Between the two rear posts of a cleanroom pod cart, a rail supports the back edge of the lower deck. The posts are 30 mm square with inner faces 620 mm apart, and each has a 3 mm breather hole 15 mm below the rail's top face, on the rail's centreline. From that same top face, a 2 mm deck sheet meets the front side with its upper surface 3 mm down. A hollow guard 25 mm wide and 620 mm long stands on top, flush with the rear side, and has a breather hole at mid-length, 15 mm in from that side. Air heated during joining must pass from guard to posts. Take the deck's full 300 N at mid-span as the worst load. Surfaces are wiped with isopropanol and deionised water. Yearly need: 200.

This is a straight beam between two fixed faces, so it is a 620 mm length of 30 × 30 × 1.5 box tube in 304, sawn square at both ends. The width matches the posts, so the faces run flush and the seams can be dressed.

With all 300 N at the middle, the moment is 300 × 620/4 = 46.5 N·m. That gives about 33 MPa at the breather hole and about 0.3 mm of sag, even if the deck sheet adds no stiffness.

The open ends butt against the posts, over their breather holes, and are closed by the weld all round. One 3 mm hole at the middle of the top wall lines up with the guard's hole. Without it the guard would be a sealed chamber, and its trapped air would blow through the last of the weld.

The model, in CadQuery:

```python
"""Lower rear rail."""

import cadquery as cq

WIDTH = 680
TUBE, CORNER = 30, 2
WALL = 1.5
VENT = 3
INNER_W = WIDTH - 2 * TUBE

# Along x, about its middle
bore = (
    cq.Workplane("XY")
    .box(INNER_W, TUBE - 2 * WALL, TUBE - 2 * WALL)
    .edges("|X")
    .fillet(CORNER - WALL)
)

result = (
    cq.Workplane("XY")
    .box(INNER_W, TUBE, TUBE)
    .edges("|X")
    .fillet(CORNER)
    .cut(bore)
    .faces(">Z")
    .workplane(origin=(0, 0, 0))
    .circle(VENT / 2)
    .cutBlind(-2 * WALL)
)
```
